- Light tie between two tubes of a small aircraft's cockpit frame, on the right-hand side.
- Datum: a point on the axis of the pillar, a 30 mm tube. x runs forward, y toward the craft's centre, z up.
- The pillar's axis runs along (-0.39, 0.25, 0.89).
- The other end meets a 40 mm roof rail, whose axis passes through (198, 72, 123) and runs along (0.84, -0.05, -0.54).
- No flight load is counted on it. A hand may grab it when the craft is moved: 100 N at mid-length.
- Both neighbours are 6061 aluminium. The finished frame is aged and coated as one.
- Used outdoors; 12 a year.

The only load is a hand, so the tube can be thin. Over the 244 mm between the axes, 100 N in the middle gives 6.1 N m. A 10 x 1 tube has 58 mm³ of section modulus, so it sees 105 MPa, against about 170 at an aged weld.

It is 6061, like its neighbours, so it can be TIG welded to them and aged with the frame. Each end is notched to the tube it meets, 0.25 mm wider than that tube, so that it seats without filing.

The tube has one bend of 27° at 40 mm radius, which carries it about 28 mm off the straight line. A 3 mm hole lets hot air out while the second end is welded shut. On the inside of the bend it would face up, so rain would run in and stand in the low end at the pillar, with no way out. It is therefore on the outside of the bend, where it faces down, and 25 mm from the pillar's axis, which puts it at the low end but leaves 8 mm of tube between it and the joint. Water inside drains there, the last drops dry out through it, and the hole stays open.

The model, in build123d:

```python
"""Pillar stay. Its ends are worked out in the craft's frame, but it is drawn in its own: the origin is the datum on the pillar's axis, x runs along the first leg, and the tube bends toward +y."""

import math
from collections import namedtuple
from functools import cache
from build123d import *

Tube = namedtuple("Tube", "d wall")
Run = namedtuple("Run", "a b size")  # a straight length of tube, by two points on its axis
Strut = namedtuple("Strut", "run hosts")  # a straight tube, notched at both ends for the tubes that it meets
MAIN = Tube(40, 2)
SLIM = Tube(40, 1.5)
BRACE = Tube(30, 1.5)
STOUT, HEAVY, SIDE_BAR = Tube(30, 2), Tube(30, 3), Tube(25, 2)  # other tubes of the frame
STAY, STAY_R, STAY_AT, STAY_ELBOW = Tube(10, 1), 40, (250, 340), (727, -232, 743)  # its ends: along the right pillar, and down the upper rail from the knee
NOTCH_PLAY = 0.25
VENT_D, VENT_AT = 3, 25  # lets the air out of a tube that is welded shut, and drains its low end
PITCH = 7.4  # the waist falls toward the nose
WAIST = Pos(12, 0, 582) * Rot(0, PITCH, 0)
WAIST_Y, KINK_U, TAPER = 320, 810, 13
TAIL_U, TAIL_END, NOSE_U, NOSE_END = -1250, -1270, 1270, 1300
ROOF_Y, PEAK, KNEE, BROW_Z = 170, (-520, 1250), (535, 1018), 545
SKID_Y, SKID_Z, HEEL_X, TOE_X = 255, 29, -705, 705
POST_U, POST_FROM_PEAK, PILLAR_U, PILLAR_FROM_KNEE = -590, 92, 715, 55
DIAGONAL_U, VEE, SIDE_BAR_AT = (-615, 780), (50, 254, 15), 0.34  # the diagonals aim at one point under the skid's axis
LOW = (Align.CENTER, Align.CENTER, Align.MIN)


def sin(angle):
    return math.sin(math.radians(angle))


def tan(angle):
    return math.tan(math.radians(angle))


def point(place, *xyz):
    return (place * Pos(*xyz)).position


def heading(run):
    return (run.b - run.a).normalized()


def square_to(way, axis):
    return (way - axis * way.dot(axis)).normalized()


def along(run, distance):
    """The point so far from the run's start, or from its end if negative."""
    return (run.a if distance >= 0 else run.b) + heading(run) * distance


def nearest(run, other):
    """The point of a run that lies closest to another's axis."""
    normal = heading(other).cross(heading(run).cross(heading(other)))
    return run.a + heading(run) * ((other.a - run.a).dot(normal) / heading(run).dot(normal))


def corner(before, at, after, radius):
    """Start, middle and end of the arc that rounds a corner."""
    back, on = (before - at).normalized(), (after - at).normalized()
    half = back.get_angle(on) / 2
    reach = radius / tan(half)
    return at + back * reach, at + (back + on).normalized() * (radius / sin(half) - radius), at + on * reach


def rounded_path(points, radii, closed=False):
    arcs = [corner(points[k - 1], p, points[(k + 1) % len(points)], r) if r else (p, p, p) for k, (p, r) in enumerate(zip(points, radii))]
    edges = []
    for k, arc in enumerate(arcs):
        if radii[k]:
            edges.append(Edge.make_three_point_arc(*arc))
        following = arcs[(k + 1) % len(arcs)][0]
        if (closed or k < len(arcs) - 1) and (following - arc[2]).length > 1e-6:
            edges.append(Edge.make_line(arc[2], following))
    return Wire(edges)


def waist_y(u):
    return WAIST_Y - max(abs(u) - KINK_U, 0) * tan(TAPER)


def on_waist(u, side):
    return point(WAIST, u, side * waist_y(u), 0)


@cache
def rails(side):
    """The straight runs of each bent rail, from tail to nose."""
    tail, nose = on_waist(TAIL_U, side), on_waist(NOSE_U, side)
    nodes = {"waist": [on_waist(u, side) for u in (TAIL_END, -KINK_U, KINK_U, NOSE_END)],
             "upper": [tail, *(Vector(x, side * ROOF_Y, z) for x, z in (PEAK, KNEE)), Vector(nose.X, nose.Y, BROW_Z), nose],
             "lower": [tail, *(Vector(x, side * SKID_Y, SKID_Z) for x in (HEEL_X, TOE_X)), nose]}
    return {name: [Run(a, b, MAIN if name == "waist" else SLIM) for a, b in zip(p, p[1:])] for name, p in nodes.items()}


def strut(a, b, size, first, second):
    line = Run(a, b, size)
    return Strut(Run(nearest(line, first), nearest(line, second), size), (first, second))


@cache
def side_struts(side):
    waist, roof, skid = (rails(side)[name][1] for name in ("waist", "upper", "lower"))
    vee = Vector(VEE[0], side * VEE[1], VEE[2])
    rear, front = (strut(on_waist(u, side), vee, size, waist, skid) for u, size in zip(DIAGONAL_U, (HEAVY, STOUT)))
    bar = [d.run.a + (vee - d.run.a) * SIDE_BAR_AT for d in (rear, front)]
    return {"post": strut(on_waist(POST_U, side), along(roof, POST_FROM_PEAK), HEAVY, waist, roof),
            "pillar": strut(on_waist(PILLAR_U, side), along(roof, -PILLAR_FROM_KNEE), BRACE, waist, roof),
            "rear diagonal": rear, "front diagonal": front, "side bar": strut(*bar, SIDE_BAR, rear.run, front.run)}


def stay_runs():
    """The thin stay between the right pillar and the upper rail: its two legs, and the tubes that they meet."""
    hosts = side_struts(-1)["pillar"].run, rails(-1)["upper"][2]
    foot, head = (along(host, at) for host, at in zip(hosts, STAY_AT))
    return [Run(foot, Vector(STAY_ELBOW), STAY), Run(Vector(STAY_ELBOW), head, STAY)], hosts


def rail_place(runs):
    return Plane(runs[0].a, x_dir=heading(runs[0]), z_dir=heading(runs[0]).cross(heading(runs[1]))).location


def notch(place, run, host, play=NOTCH_PLAY):
    """The cutter that seats a run, which starts at its host, on that host: its axis in the piece, and its diameter."""
    centre = nearest(host, run) - square_to(heading(run), heading(host)) * (play / 2)
    return place.inverse() * Plane(centre, z_dir=heading(host)).location, host.size.d + play


def backward(run):
    return Run(run.b, run.a, run.size)


def end_notches(runs, hosts, play=NOTCH_PLAY):
    return [notch(rail_place(runs), run, host, play) for run, host in zip((runs[0], backward(runs[-1])), hosts)]


def rail_nodes(runs):
    return [point(rail_place(runs).inverse(), p) for p in (runs[0].a, *(run.b for run in runs))]


def cut_notches(notches):
    for axis, d in notches:
        with Locations(axis):
            Cylinder(d / 2, 4 * d, mode=Mode.SUBTRACT)


def bent_tube(runs, radius, notches):
    nodes, size = rail_nodes(runs), runs[0].size
    with BuildPart() as rail:
        with BuildSketch(Plane.YZ):
            Circle(size.d / 2)
            Circle(size.d / 2 - size.wall, mode=Mode.SUBTRACT)
        sweep(path=rounded_path(nodes, [0, *[radius] * (len(nodes) - 2), 0]))
        if notches:
            cut_notches(notches)
            with Locations((VENT_AT, 0, 0)):
                Cylinder(VENT_D / 2, size.d, rotation=(90, 0, 0), align=LOW, mode=Mode.SUBTRACT)  # on the outside of the bend, which faces down
    return rail.part


runs, hosts = stay_runs()

result = bent_tube(runs, STAY_R, end_notches(runs, hosts))
```
